The fork carries a painting robot's hand between two cheeks, and both wrist motors behind it.

Datum: centre of the bend axis, which runs across; the forearm lies behind.
- Forearm: face 250 mm behind, 104 mm across, spigot 76 mm across and 2.5 mm long, six M5 screws and a 4 mm pin on a 90 mm circle. In the same bore the spigot squeezes a rubber grommet, which the motors' leads pass, to 4.2 mm.
- Hand: 68 mm wide, turning 120° each way from straight ahead; the corners that pass between the cheeks sweep 83 mm radius, and the screw heads beside them 85.6 mm.
- Right, a gear unit; left, a bearing carrier that must settle on its bearing. Each has a 68 mm body and an 86 mm flange seated 46 mm out, with eight M3 screws on a 77 mm circle.
- Motors, 60 and 40 mm square and 100 mm long, lie across, 171 and 114 mm behind. Their plates, 86 mm high, seat 44 mm out, right and left.
- Belt covers close both sides.
- Load: 74 N m about the bend axis.
- Solvent mist; 300 a year.

Motor bay, cheeks and neck make one hollow shape, so I cast it in A356 with sand cores, parted on its middle plane. The seats are then milled from both sides and from the back.

The slot is 74 mm wide, which gives the hand 3 mm a side, and its root lies 86 mm behind the axis, 0.4 mm outside the screw heads' circle. The hand turns only 120°, and there its nearest corner is still 19 mm from the root. The cheeks are 21 mm thick, with their outer faces 58 mm out, so both 86 mm flanges lie sunk in recesses and the belts run outside them.

The right bore fits the gear unit at 68 mm. The left is 68.6 mm, which leaves 0.3 mm all round the carrier while it settles, so the two bores need not be exactly in line. The carrier's 3.4 mm screw holes let it use 0.2 mm of that, so the bores must be in line within 0.2 mm.

The motor bay is open right through, because each motor is longer than half the fork's width. Pockets 87 mm high take the motor plates. The M4 threads for plates and covers are tapped into the same two sides.

The part in build123d (millimetres):

```python
"""Wrist fork."""

import math
from functools import cache
from typing import NamedTuple
from build123d import *

DRAFT = 1.2
STOCK = 3
LEAD_IN = 0.5
GASKET = 1.2
PITCH = {3: 0.5, 4: 0.7, 5: 0.8, 6: 1, 8: 1.25, 10: 1.5, 12: 1.75, 32: 1.5}
TAP_DRILL = {3: 2.5, 4: 3.3, 5: 4.2, 6: 5, 8: 6.8, 10: 8.5, 12: 10.2, 32: 30.5}
PRESS = 0.02
SLIP = 0.05  # a dowel's loose hole is this much over it
MARK = 4  # width of the zero notch in the left cheek: one blade drops into it and into the hand's groove when the hand points straight ahead
CENTRE = ((0, 0),)
UP = (Align.CENTER, Align.CENTER, Align.MIN)
CUT = Mode.SUBTRACT


def sin(a):
    return math.sin(math.radians(a))


def cos(a):
    return math.cos(math.radians(a))


def tan(a):
    return math.tan(math.radians(a))


def ring(pcd, count, start=0, about=(0, 0)):
    """Points on a bolt circle."""
    return [(about[0] + pcd / 2 * cos(start + k * 360 / count), about[1] + pcd / 2 * sin(start + k * 360 / count)) for k in range(count)]


def corners(u, v, about=(0, 0)):
    return [(about[0] + a * u, about[1] + b * v) for a in (1, -1) for b in (1, -1)]


def rounded(w, h, r, about=(0, 0)):
    return [(about[0] + a * w / 2, about[1] + b * h / 2, r) for a, b in ((1, 1), (-1, 1), (-1, -1), (1, -1))]


class Seam(NamedTuple):
    """A set of screws along an axis: their heads bear at seat, they enter the thread at mouth."""
    axis: str
    m: int
    length: int
    seat: float
    mouth: float
    at: list

    @property
    def way(self):
        return 1 if self.seat > self.mouth else -1

    @property
    def floor(self):
        """Where the full thread ends, two pitches past the screw's tip."""
        return self.seat - self.way * (self.length + 2 * PITCH[self.m])


class Pins(NamedTuple):
    """Dowels across a joint's face: pressed into the piece on the side tight (1 or -1), loose in the other."""
    axis: str
    d: int
    length: int
    face: float
    tight: int
    at: list

    def hole(self, pressed):
        """Its diameter, and where it ends."""
        return self.d + (-PRESS if pressed else SLIP), self.face + self.tight * (1 if pressed else -1) * (self.length / 2 + 1)


TUBE_END = 104
TUBE_FLANGE_T = 10
FORK_PCD = 90
FORK_BACK, FORK_PILOT, TUBE_SPIGOT = -250, 76, 2.5
GROMMET = 4.2
FORK_FLOOR = FORK_BACK + TUBE_SPIGOT + GROMMET
FORK_W, FORK_H, FORK_REAR, FORK_REAR_R, FORK_NECK = 116, 110, -222, 36, 96
SLOT_W, SLOT_BACK = 74, -86
BAY_Y, BAY_WINDOW, BAY_POCKET, BAY_H, BAY_SEAT = (-206, -92), 66, 87, 94, 44  # motor bay
J5_SPAN = 171
J6_SPAN = 114
MOTOR_PLATE_T = 4
J5_FLANGE = 86
J5_BODY = 68
J5_X = (26, 35, 46, 52)
CARRIER_PLAY = 0.6
FORK_SCREWS = Seam("y", 5, 20, FORK_BACK - TUBE_FLANGE_T, FORK_BACK, ring(FORK_PCD, 6))
J5_CASE_SCREWS = Seam("x", 3, 14, J5_X[3], J5_X[2], ring(77, 8, 22.5))
CARRIER_SCREWS = J5_CASE_SCREWS._replace(seat=-J5_X[3], mouth=-J5_X[2])
J5_PLATE_SCREWS = Seam("x", 4, 12, BAY_SEAT + MOTOR_PLATE_T, BAY_SEAT, corners(20, 38, (-J5_SPAN, 0)))
J6_PLATE_SCREWS = Seam("x", 4, 12, -BAY_SEAT - MOTOR_PLATE_T, -BAY_SEAT, corners(10, 38, (-J6_SPAN, 0)))
BELT_COVER_HOLES = [*ring(95, 1, 50), *ring(95, 1, -50)] + [(-70, 45), (-70, -45), (-214, 14), (-214, -14)]
RIGHT_COVER_SCREWS = Seam("x", 4, 14, FORK_W / 2 + GASKET + 5, FORK_W / 2, BELT_COVER_HOLES)
LEFT_COVER_SCREWS = Seam("x", 4, 14, -FORK_W / 2 - GASKET - 5, -FORK_W / 2, BELT_COVER_HOLES)
CLOCK_PIN = (4, 10)
FORK_PINS = Pins("y", *CLOCK_PIN, FORK_BACK, 1, ring(FORK_PCD, 1, 90))


def spot(axis, h, p=(0, 0)):
    """The point h along an axis; p gives the other two coordinates, in the order x, y, z."""
    return Vector({"x": (h, *p), "y": (p[0], h, p[1]), "z": (*p, h)}[axis])


def facing(axis, h, way=1, p=(0, 0)):
    """A place at that point whose z looks along the axis, and whose x is the first of the other two."""
    return Location(Plane(spot(axis, h, p), x_dir=spot(axis, 0, (1, 0)), z_dir=spot(axis, way)))


def level(axis, h):
    """A sketch plane across the axis whose u and v are the other two coordinates."""
    return Plane(facing(axis, h, -1 if axis == "y" else 1))


def outline(plane, points):
    """A closed sketch through points (u, v) or (u, v, corner radius)."""
    if sum(p[0] * q[1] - p[1] * q[0] for p, q in zip(points, points[1:] + points[:1])) < 0:
        points = points[::-1]
    with BuildSketch() as sketch:
        Polygon(*[p[:2] for p in points], align=None)
        for u, v, *radius in points:
            if radius and radius[0]:
                fillet(sketch.vertices().sort_by_distance((u, v, 0))[0], radius[0])
    return plane * sketch.sketch.face()


def prism(axis, points, a, b, draft=0, mode=Mode.ADD):
    """An outline extruded from a to b; with draft it narrows toward b."""
    plane = Plane(facing(axis, a, 1 if b > a else -1))
    flip = round(plane.y_dir.dot(spot(axis, 0, (0, 1))))
    extrude(outline(plane, [(u, flip * v, *r) for u, v, *r in points]), abs(b - a), taper=draft, mode=mode)


def block(x, y, z, mode=Mode.ADD):
    with Locations(tuple(sum(span) / 2 for span in (x, y, z))):
        Box(*(abs(span[1] - span[0]) for span in (x, y, z)), mode=mode)


def barrel(axis, d, a, b, at=CENTRE, mode=Mode.ADD):
    with Locations(*[facing(axis, min(a, b), 1, p) for p in at]):
        Cylinder(d / 2, abs(b - a), align=UP, mode=mode)


def turned(axis, profile, at=CENTRE, mode=Mode.ADD):
    """A profile of (radius, place along the axis[, corner radius]) revolved about each point."""
    with BuildPart(mode=Mode.PRIVATE) as one:
        revolve(outline(Plane.XZ, profile), Axis.Z)
    with Locations(*[facing(axis, 0, 1, p) for p in at]):
        add(one.part, mode=mode)


def seat(axis, d, mouth, floor, at=CENTRE):
    """A bore with a lead-in at its mouth."""
    out = 1 if mouth > floor else -1
    turned(axis, [(0, floor), (d / 2, floor), (d / 2, mouth - out * LEAD_IN), (d / 2 + LEAD_IN, mouth), (0, mouth)], at, CUT)


def tap(axis, m, mouth, floor, at, through=False):
    """Tapped holes; a blind one is drilled two pitches deeper and ends in the drill's point."""
    if through:
        return barrel(axis, m, mouth, floor, at, CUT)
    out, r = 1 if mouth > floor else -1, TAP_DRILL[m] / 2
    end = floor - out * 2 * PITCH[m]
    turned(axis, [(0, mouth), (m / 2, mouth), (m / 2, floor), (r, floor), (r, end), (0, end - out * r * tan(20))], at, CUT)


def tapped(seam, through=None):
    tap(seam.axis, seam.m, seam.mouth, seam.floor if through is None else through, seam.at, through is not None)


def pinned(pins, pressed):
    d, floor = pins.hole(pressed)
    seat(pins.axis, d, pins.face, floor, pins.at)


def zero_notch(axis, a, b, inner, outer):
    """A slot from a to b along the axis, whose cutter runs in from the point outer to the point inner."""
    middle, way = (Vector(inner) + Vector(outer)) / 2, Vector(outer) - Vector(inner)
    with BuildSketch(level(axis, a)) as slot, Locations(middle):
        SlotCenterToCenter(way.length, MARK, math.degrees(math.atan2(way.Y, way.X)))
    extrude(slot.sketch, abs(b - a), dir=spot(axis, b - a).normalized(), mode=CUT)


def cheek_plan(height, rear, r):
    """The fork's side: round about the bend axis, square with round corners behind."""
    half = height / 2
    return [(half, half, half - 0.2), (rear, half, r), (rear, -half, r), (half, -half, half - 0.2)]


@cache
def fork_form():
    """The fork as cast, before its cores are taken away; it parts at x = 0."""
    side = FORK_W / 2 + STOCK
    with BuildPart() as fork:
        for way in (1, -1):
            prism("x", cheek_plan(FORK_H + 2, FORK_REAR - 1, FORK_REAR_R), 0, way * side, DRAFT)
        chamfer([e for face in fork.faces().filter_by(Axis.X) for e in face.edges()], STOCK + 1.5)
        turned("y", [(0, FORK_BACK - STOCK), (TUBE_END / 2, FORK_BACK - STOCK), (TUBE_END / 2, FORK_BACK + 15, 2), (FORK_NECK / 2, FORK_BACK + 17, 3), (FORK_NECK / 2 + 5, BAY_Y[0] + 16), (0, BAY_Y[0] + 16)])
    return fork.part


@cache
def fork_room():
    side, length, middle = FORK_W / 2 + STOCK + 1, BAY_Y[1] - BAY_Y[0], sum(BAY_Y) / 2
    with BuildPart() as room:
        prism("z", rounded(SLOT_W, 160, 8, (0, SLOT_BACK + 80)), -FORK_H / 2 - 2, FORK_H / 2 + 2)
        barrel("x", J5_BODY - 2 * STOCK, -side, side)
        prism("x", rounded(length, BAY_WINDOW, 3, (middle, 0)), -side, side)
        for way in (1, -1):
            prism("x", rounded(length - 2, BAY_POCKET - 2 * STOCK, 8, (middle, 0)), way * (BAY_SEAT + STOCK), way * side)
        prism("y", rounded(2 * (BAY_SEAT - 15), BAY_H, 8), BAY_Y[0] + 10, BAY_Y[1])
        barrel("y", FORK_PILOT - 2 * STOCK, FORK_BACK - STOCK - 1, FORK_BACK + 20)
        turned("y", [(0, FORK_BACK + 19), (FORK_PILOT / 2 - STOCK, FORK_BACK + 19), (FORK_NECK / 2 - 4, BAY_Y[0] + 2), (FORK_NECK / 2 - 4, BAY_Y[0] + 14), (0, BAY_Y[0] + 14)])
    return room.part


BAY_PLAN = rounded(BAY_Y[1] - BAY_Y[0] + 3, BAY_POCKET, 6, (sum(BAY_Y) / 2, 0))
FORK_MARK = [(FORK_H / 2 + k, 0) for k in (0.5, MARK + 1)]

side = FORK_W / 2
with BuildPart() as fork:
    add(fork_form())
    add(fork_room(), mode=CUT)
    for way in (1, -1):
        block((way * side, way * (side + STOCK)), (FORK_BACK, FORK_H), (-FORK_H, FORK_H), CUT)
        prism("x", BAY_PLAN, way * BAY_SEAT, way * side, mode=CUT)
    for way, bore, seam in ((1, J5_BODY, J5_CASE_SCREWS), (-1, J5_BODY + CARRIER_PLAY, CARRIER_SCREWS)):
        seat("x", J5_FLANGE + 1, way * side, seam.mouth)
        seat("x", bore, seam.mouth, 0)
        tapped(seam, way * SLOT_W / 2)
    barrel("y", TUBE_END + 2, FORK_BACK - STOCK, FORK_BACK, mode=CUT)
    seat("y", FORK_PILOT, FORK_BACK, FORK_FLOOR)
    pinned(FORK_PINS, True)
    zero_notch("x", -side, -SLOT_W / 2, *FORK_MARK)
    for seam in (FORK_SCREWS, J5_PLATE_SCREWS, J6_PLATE_SCREWS, RIGHT_COVER_SCREWS, LEFT_COVER_SCREWS):
        tapped(seam)

result = fork.part
```
